- Steadies the top of an upright lifting ram that stands partly inside a mast channel.
- Datum: the ram's axis. The barrel is 73 mm in diameter.
- The channel's web faces the ram 38.3 mm inboard of the axis. Its flanges' inner faces are 50.8 mm in front of and behind the axis, and their tips end 12.9 mm inboard.
- A removable steel stay, 9.5 mm thick, stands behind. It spans 79.5 to 157.5 mm behind the axis, and its outer face is 3.4 mm inboard.
- The ram is lowered in from above and must not be gripped.
- Load: 0.8 kN in any level direction, 2 % of the ram's thrust.
- The same piece must serve both sides of the mast.
- 120 a year.

The collar has to reach into the channel, go round the ram and pass behind the flange to the stay. A flat profile does all three, so I cut it from 12.7 mm S355 plate and weld it to the stay.

The hole is 75.5 mm, which leaves 1.25 mm round the barrel for lowering it in. Toward the web only about half a millimetre of steel would remain, so a 50 mm slot opens the hole there. The ram is wider than the slot and cannot leave through it.

Inside the channel the plate is 99.6 mm wide, 1 mm clear of each flange. Its tail runs 9.5 mm outside the flange's tip and lies on the stay. The weakest section is the rim outboard of the barrel, 14 mm wide. A forward push bends it with 0.8 kN x 45 mm = 36 N m, or about 84 MPa.

Turned over, the collar fits the other side.

CAD program (CadQuery, mm):

```python
"""Ram collar, drawn for the right side over the truck's axes: the ram's axis stands at x = 823.5, y = 531.

+x points to the rear, +y outboard, and z = 0 is the underside.
"""

import cadquery as cq

T10 = 9.53
T13 = 12.7
T38 = 38.1
RAIL_D, FLANGE, WALL = 127, T38, T13
INNER_X, INNER_Y, STAGGER_X, STAGGER_Y = 620, 372, 70, 54
OUTER_X = INNER_X + 2 * STAGGER_X
OUTER_Y = INNER_Y + 2 * STAGGER_Y
OUTER_BACK, OUTER_SIDE, OUTER_MID = OUTER_X + RAIL_D, OUTER_Y + FLANGE, OUTER_X + RAIL_D / 2
OUTER_TIE_X = 981
RAM_Y = 531
RAM_D = 73

IN_CHANNEL = (OUTER_X + WALL + 1, OUTER_BACK - WALL - 1)  # the collar's front and rear edges in the channel, 1 mm clear of each flange

x0, x1, y = *IN_CHANNEL, OUTER_Y + WALL
collar = (
    cq.Workplane("XY")
    .polyline([
        (x0, y), (x1, y), (x1, OUTER_SIDE + T10), (OUTER_TIE_X, OUTER_SIDE + T10), (OUTER_TIE_X, OUTER_SIDE + 28),
        (x1 - 20, RAM_Y + 52), (x0, RAM_Y + 52),
    ])
    .close()
    .extrude(T13)
)
collar = collar.edges("|Z").edges(">Y").fillet(35)
collar = collar.edges("|Z").edges(">X").edges(">Y").fillet(8)

bore = cq.Workplane("XY").center(OUTER_MID, RAM_Y).circle((RAM_D + 2.5) / 2).extrude(T13)
slot = cq.Workplane("XY").center(OUTER_MID, (y + RAM_Y) / 2).rect(50, RAM_Y - y).extrude(T13)

result = collar.cut(bore).cut(slot)
```
